Job: seal the rear cover of a servomotor to IP67. Behind the cover are the brake, the resolver and the plugs.

The housing's end face and the cover share one outline. From the motor's axis it is 170 mm across its four flats, each 84 mm long. At each end of a flat the outline steps in by 4.5 mm, then runs at 45° to the next flat. The housing's bore is 152 mm at this end. Four M5 screws at (±36, ±77) mm pull down the cover, which is flat 8 mm aluminium plate; the housing's face is machined.

The motor runs warm, and gear oil may get on it. The cover is opened whenever a motor is changed. Three motors of this size go into each robot, so 2400 are needed a year.

Both faces are flat, so a thin, solid rubber sheet would be the plain choice, but the cover is not stiff enough for it on four screws. The seal is an O-ring instead. NBR is chosen because it stands gear oil.

A sheet 1 mm thick, squeezed by a fifth to 0.8 mm, takes up small errors of flatness near the screws, but not along the two sides where they stand 154 mm apart. A fifth of squeeze asks at least 1 MPa of solid NBR, or 6.2 kN on its 6200 mm². Taken as a beam 170 mm wide and 8 mm thick, the cover would bow by 5 × 6200 × 154³ / (384 × 70 000 × 7250) = 0.6 mm, three times the 0.2 mm of squeeze.

A sheet would therefore miss IP67. The O-ring is 155 mm in the bore and 2 mm thick. The cover's designer is asked for a groove 1.5 mm deep and from 155 to 161 mm in diameter in the cover's inner face, free of paint, and the cover is screwed down metal to metal. The ring pushes with about 2 N per mm, 1 kN in all, and the cover then bows by only 0.1 mm of the ring's 0.5 mm squeeze. The 0.4 mm that is left, a fifth of the cord, seals against the metre of water that IP67 asks, which presses with only 0.01 MPa.

The ring is shut in between cover and housing, so nothing sticks out to be torn off. The groove begins 1.5 mm outside the 152 mm bore. At the middle of each flat that leaves 85 − 80.5 = 4.5 mm of metal outside it.

The screws stand 85 mm from the axis, so their 5.5 mm holes in the cover clear the groove by 85 − 2.75 − 80.5 = 1.75 mm, and water that creeps in along them stays outside the ring. The cord fills 3.1 of the groove's 4.5 mm², which leaves it room to spread. A film of grease holds the ring in the groove while the cover goes on. It is bought as a moulded ring with no joint.

CAD program (CadQuery, mm):

```python
"""Main motor gasket: the O-ring under the rear cover."""

import cadquery as cq

bore = 150
wider = 5  # wider than the motor's bore; the cover's groove for it is 1.5 deep and 3 wide
cord = 2

# it lies on the housing's face, not yet squeezed
gasket = (
    cq.Workplane("XZ")
    .moveTo((bore + wider + cord) / 2, cord / 2)
    .circle(cord / 2)
    .revolve(360, (0, 0, 0), (0, 1, 0))
)

result = gasket
```
